We want a cover for the shoulder half of a robot arm's upper link, 30 a year. Datum: the shoulder's upright axis and the top of the fixed bracket below; x runs along the link.

The link's beam is 72 mm wide, round about the axis, and lies at heights 10 to 30. It has M3 threads in both flanks at x = 60 and 162, height 23. The actuator on the axis is 70 mm across and reaches height 66. A cable bridge offers M3 inserts on both sides: in its flanks (x = −12, y = ±36, height 71) and on top (x = −6, y = ±28, height 89.5; x = 40, y = ±29, height 95).

Loose leads pass over the bridge up to height 94. Behind it they coil, reaching 34 mm to each side, and must move freely. Past the coil the thickest one arches up to height 101, at x = 162 and 17 mm off the middle. Another cover takes over at x = 233. The arm turns 100° each way over the bracket, which stands up 52 mm behind the axis, 90 mm wide and to height 88. The forearm folds back under the link as far as x = 44, with its top at height 5. The arm brushes through wet leaves. It is on show.

Leaves and leads decide the shape: smooth outside, and roomy inside. A shell with 2.5 mm walls, 80 mm wide and reaching up to height 106, leaves 3.5 mm beside the coil, 9.5 mm above it and about 2 mm over the arch behind it.

Thirty a year don't pay for a mould, and sheet metal wouldn't follow the facets. I print it in PA12 powder, standing on end, then fill and paint it. It is about 275 mm long and open below, so it lifts straight off over the leads.

The rim hangs to height 7, below the beam's underside and 2 mm above the folded forearm. Beside the joint a lobe on each flank goes down to height 1, which leaves 1 mm to the bracket while the arm turns. The rear end passes the bracket's upright with 7 mm to spare, and the flank with 3 mm at full swing.

Ten M3 screws hold it. On the flanks, bosses reach in to beam and bridge, and the heads are sunk 2 mm with 2 mm of plastic under them, so no leaf catches. The two at x = −6 aren't sunk: their domed heads stand 1.65 mm proud on the rear ledges, and a leaf can still drag there. These two holes must get 90° countersinks, 6.7 mm across, for M3 × 6 countersunk screws: they go 1.7 mm into the 2.5 mm wall, and the heads lie flush. At the end toward the next cover it stops 0.1 mm short.

The part in FreeCAD (millimetres):

```python
"""Shoulder cover."""

import math
import FreeCAD as App
import Part
from FreeCAD import Vector

PX, PZ, NZ = Vector(1, 0, 0), Vector(0, 0, 1), Vector(0, 0, -1)
SIDES = (-1, 1)
CLEAR = {2: 2.4, 2.5: 2.9, 3: 3.4, 4: 4.5, 5: 5.5, 6: 6.6}  # ISO 273, medium
BEAM_R = 36
WALL, UPPER_RIM, UPPER_HALF, UPPER_SPLIT = 2.5, 7, 40, 233  # the cover is in two lengths
UPPER_SCREWS, UPPER_SCREW_Z, RECESS = (60, 162, 261, 346), 23, 6.2
UPPER_ROWS = ((-42, 16, 92, 6, 0, 6, 102), (-17, 40, 92, 20, 0, 14, 105), (8, 40, 92, 20, 0, 14, 105), (20, 40, 95, 8, 4, 18, 106), (221, 40, 96, 11, 5, 18, 106),
              (243, 40, 77, 4.5, 2.5, 18, 92), (388, 40, 64, 4.5, 2.5, 18, 92), (432, 35, 60, 4.5, 2.5, 16, 91), (460, 28, 50, 4.5, 2.5, 19, 60), (468, 16, 48, 4, 2.5, 8, 56))
NOTCH_Z, NOTCH_SCREW, HIGH_SCREW, CREST_SCREW = UPPER_ROWS[1][2], (-6, 28), (-12, 71), (40, 29, 98)
CREST_SEAT = 95


def outline(points):
    """A closed wire through (corner, radius) pairs; a radius of 0 leaves the corner sharp."""
    corners = []
    for i, (p, radius) in enumerate(points):
        if not radius:
            corners.append((p, None, p))
            continue
        u = (points[i - 1][0] - p).normalize()
        v = (points[(i + 1) % len(points)][0] - p).normalize()
        half = u.getAngle(v) / 2
        reach = radius / math.tan(half)
        middle = p + (u + v).normalize() * (radius / math.sin(half) - radius)
        corners.append((p + u * reach, middle, p + v * reach))
    edges = []
    for (start, middle, finish), following in zip(corners, corners[1:] + corners[:1]):
        if middle is not None:
            edges.append(Part.Arc(start, middle, finish).toShape())
        edges.append(Part.LineSegment(finish, following[0]).toShape())
    return Part.Wire(edges)


def inset(path, by):
    """The corners of a path across the link that runs beside this one, on its left."""
    ways = [(b - a).normalize() for a, b in zip(path, path[1:])]
    return [p + PX.cross(a + b) * (by / (1 + a.dot(b))) for p, a, b in zip(path, ways[:1] + ways, ways + ways[-1:])]


def upper_body(wall):
    """The faceted outside of the upper link, or with a wall the room inside it."""
    sections = []
    for (x, half, side, ledge, rise, crest, top), lean in zip(UPPER_ROWS, (1, 0.4, 0.4, 0.4, -0.4, -0.4, 0, -0.5, -0.7, -1)):
        points = [(half, UPPER_RIM - wall), (half, side), (half - ledge, side + rise), (crest, top), (0, top)]
        path = inset([Vector(x + lean * wall, y, z) for y, z in points], wall)
        corners = list(zip(path, (0, 4 - wall, 0, 6 - wall)))
        mirrored = [(Vector(p.x, -p.y, p.z), radius) for p, radius in corners[::-1]]
        sections.append(outline(corners + mirrored))
    return Part.makeLoft(sections, True, True)


side_screws = [(x, UPPER_SCREW_Z) for x in UPPER_SCREWS if x < UPPER_SPLIT] + [HIGH_SCREW]

cover = upper_body(0).cut(upper_body(WALL))
cover = cover.cut(Part.makeBox(300, 100, 150, Vector(UPPER_SPLIT - 0.1, -50, -10)))

crest_room = upper_body(1)
bosses, holes = [], []
for s in SIDES:
    outward, inward = Vector(0, s, 0), Vector(0, -s, 0)
    for x, z in side_screws:
        head = Vector(x, s * UPPER_HALF, z)
        bosses.append(Part.makeCylinder(9 / 2, 3, Vector(x, s * BEAM_R, z), outward))
        holes.append(Part.makeCylinder(CLEAR[3] / 2, UPPER_HALF - BEAM_R, head, inward))
        holes.append(Part.makeCylinder(RECESS / 2, 2, head, inward))

    # lobe beside the joint
    lobe = outline([(Vector(x, s * UPPER_HALF, z), radius) for x, z, radius in
                    ((-14, UPPER_RIM + 1, 0), (-4, 1, 6), (24, 1, 6), (34, UPPER_RIM + 1, 0))])
    bosses.append(Part.Face(lobe).extrude(inward * WALL))
    holes.append(Part.makeCylinder(CLEAR[3] / 2, WALL, Vector(NOTCH_SCREW[0], s * NOTCH_SCREW[1], NOTCH_Z), NZ))

    x, y, z = CREST_SCREW
    foot = Vector(x, s * y, CREST_SEAT)
    bosses.append(Part.makeCylinder(5, 10, foot, PZ).common(crest_room))
    holes.append(Part.makeCylinder(CLEAR[3] / 2, 10, foot, PZ))
    holes.append(Part.makeCylinder(RECESS / 2, 10, Vector(x, s * y, z), PZ))

cover = cover.fuse(bosses).removeSplitter()
result = cover.cut(holes).removeSplitter()
Part.show(result)
```
